Cover for the basin in which disinfectant is turned to fog. Cleaners take it off without tools. Make 1,000 a year.

Zero height is the basin's deck; x and y start at the outlet's axis. The basin's opening is 236 × 218, corners 17, about (0, 29). A sponge gasket, 6 wide and 5 thick, runs round it and wants squeezing to 3.5. The deck has M4 threads at (±131, 29 ± 62) and (±45, 29 ± 122).

Air comes up a pipe of 72 bore at (−60, 90), whose lip is at −10. It must sweep the liquid, which normally stands at −49, before it leaves at (0, 0).

There the tank above dips a pipe, 79 across, down to +6. A soft ring round it, 94 across and 8 thick, hangs from the tank's floor at +18 and should be pressed to 5 or 6. Elsewhere the tank's ribs come down to +10. Drips fall from above.

Everything under this lid is wet with disinfectant, so I mould it in PP, 3 mm thick, 278 × 260.

Eight pads under the screw holes are 3.5 high and meet the deck. However hard a cleaner turns the thumb screws, the gasket is squeezed to 3.5 and no more. A lip 8 deep reaches 4.5 into the opening with 0.8 a side; it centres the lid and carries the gasket when the lid is lifted.

A baffle, 220 wide and centred on x = 0, hangs between air pipe and outlet down to −39. That is 29 below the pipe's lip and 10 above the liquid, to turn the air down over the surface instead of letting it go straight out. It leaves about 8 at each end: two gaps 52 high, some 830 mm² together, against 220 × 10 = 2,200 mm² under the baffle, so most of the air goes under. A baffle 150 wide that ended at x = 40 would stop 78 short of the basin's wall, and that gap would have over twice the area of the 150 × 10 under it, so most of the air would go round.

The outlet's rim rises to +12.5, which presses the soft ring to 5.5. Its bore of 81 clears the tank's pipe by 1. A kerb, 2 high, stiffens the edge and keeps drips on the lid, still below the ribs.

The part in FreeCAD (millimetres):

```python
"""Basin lid. Heights are from the floor under the machine: the basin's deck, zero in the brief, is at BASIN_TOP."""

import math
import FreeCAD as App
import Part
from FreeCAD import Vector

UP = Vector(0, 0, 1)
DOWN = Vector(0, 0, -1)
WALL = 3  # mouldings
DRAFT = 0.6
CLEAR = {3: 3.4, 4: 4.5, 5: 5.5, 6: 6.6}  # clearance holes
BOSS_D = 8
BASIN_W = 236
BASIN_D = 218
BASIN_R = 17
BASIN_Y = 29
BASIN_TOP = 524
LID_RIM = 21
GASKET_SQUEEZED = 3.5
LID_LIP_PLAY, LID_LIP_T, LID_LIP_H, LID_KERB = 0.8, 2, 8, 2
LID_Z = BASIN_TOP + GASKET_SQUEEZED
LID_TOP = LID_Z + WALL
LID_SCREWS = [(s * x, BASIN_Y + t * y) for x, y in ((131, 62), (45, 122)) for s in (-1, 1) for t in (-1, 1)]  # their heads stand between the tank's ribs
OUTLET_D = 81
OUTLET_TOP = 536.5
BAFFLE_W = 220  # leaves about 8 to the basin's wall at each end
BAFFLE_AT = (0, 45)
BAFFLE_Z = 485


def tan(degrees):
    return math.tan(math.radians(degrees))


def peg(at, way, d, length, draft):
    """A pin of diameter d at its root, which narrows by the draft."""
    return Part.makeCone(d / 2, d / 2 - length * tan(draft), length, Vector(*at), way)


def tapered(outline, z0, z1, draft, at=(0, 0)):
    """The outline at z0, drawn up or down to z1 while it narrows by the draft."""
    w, d, r = outline
    inset = abs(z1 - z0) * tan(draft)
    return Part.makeLoft([rounded(w, d, r, at, z0),
                          rounded(w - 2 * inset, d - 2 * inset, r - inset, at, z1)], True, True)


def rounded(w, d, r, at, z):
    """The wire of a rectangle with rounded corners, centred on at."""
    x, y = w / 2 - r, d / 2 - r
    corners = [(x, y, 0), (-x, y, 90), (-x, -y, 180), (x, -y, 270)]
    arcs = [Part.makeCircle(r, Vector(at[0] + cx, at[1] + cy, z), UP, a, a + 90) for cx, cy, a in corners]
    edges = []
    for i, arc in enumerate(arcs):
        following = arcs[(i + 1) % 4]
        edges += [arc, Part.makeLine(arc.valueAt(arc.LastParameter), following.valueAt(following.FirstParameter))]
    return Part.Wire(edges)


def basin_outline(more):
    """Width, depth and corner radius."""
    return BASIN_W + 2 * more, BASIN_D + 2 * more, BASIN_R + more


lid = Part.Face(rounded(*basin_outline(LID_RIM), (0, BASIN_Y), LID_Z)).extrude(Vector(0, 0, WALL))

# the lip that carries the gasket and enters the basin
lip = tapered(basin_outline(-LID_LIP_PLAY), LID_Z, LID_Z - LID_LIP_H, 1, (0, BASIN_Y)).cut(
    tapered(basin_outline(-LID_LIP_PLAY - LID_LIP_T + 0.2), LID_Z - LID_LIP_H, LID_Z, 1, (0, BASIN_Y)))
lid = lid.fuse(lip).removeSplitter()

bosses = [peg((x, y, LID_Z), DOWN, BOSS_D, GASKET_SQUEEZED, 2) for x, y in LID_SCREWS]  # these set the gasket's squeeze
lid = lid.multiFuse(bosses).removeSplitter()
holes = [peg((x, y, LID_TOP), DOWN, CLEAR[4] + 0.2, LID_TOP - BASIN_TOP, DRAFT) for x, y in LID_SCREWS]
lid = lid.cut(Part.makeCompound(holes))

# the kerb stiffens the rim, and keeps drips on the lid
kerb = tapered(basin_outline(LID_RIM), LID_TOP, LID_TOP + LID_KERB, 1, (0, BASIN_Y)).cut(
    tapered(basin_outline(LID_RIM - LID_KERB), LID_TOP + LID_KERB, LID_TOP, 1, (0, BASIN_Y)))
lid = lid.fuse(kerb).removeSplitter()

outlet = peg((0, 0, LID_TOP), UP, OUTLET_D + 6, OUTLET_TOP - LID_TOP, 1)
baffle = tapered((BAFFLE_W, 2.8, 1.2), LID_Z, BAFFLE_Z, DRAFT, BAFFLE_AT)  # turns the air down over the liquid
lid = lid.multiFuse([outlet, baffle]).removeSplitter()
lid = lid.cut(peg((0, 0, OUTLET_TOP), DOWN, OUTLET_D, OUTLET_TOP - LID_Z, 1))

result = lid.removeSplitter()
Part.show(result)
```
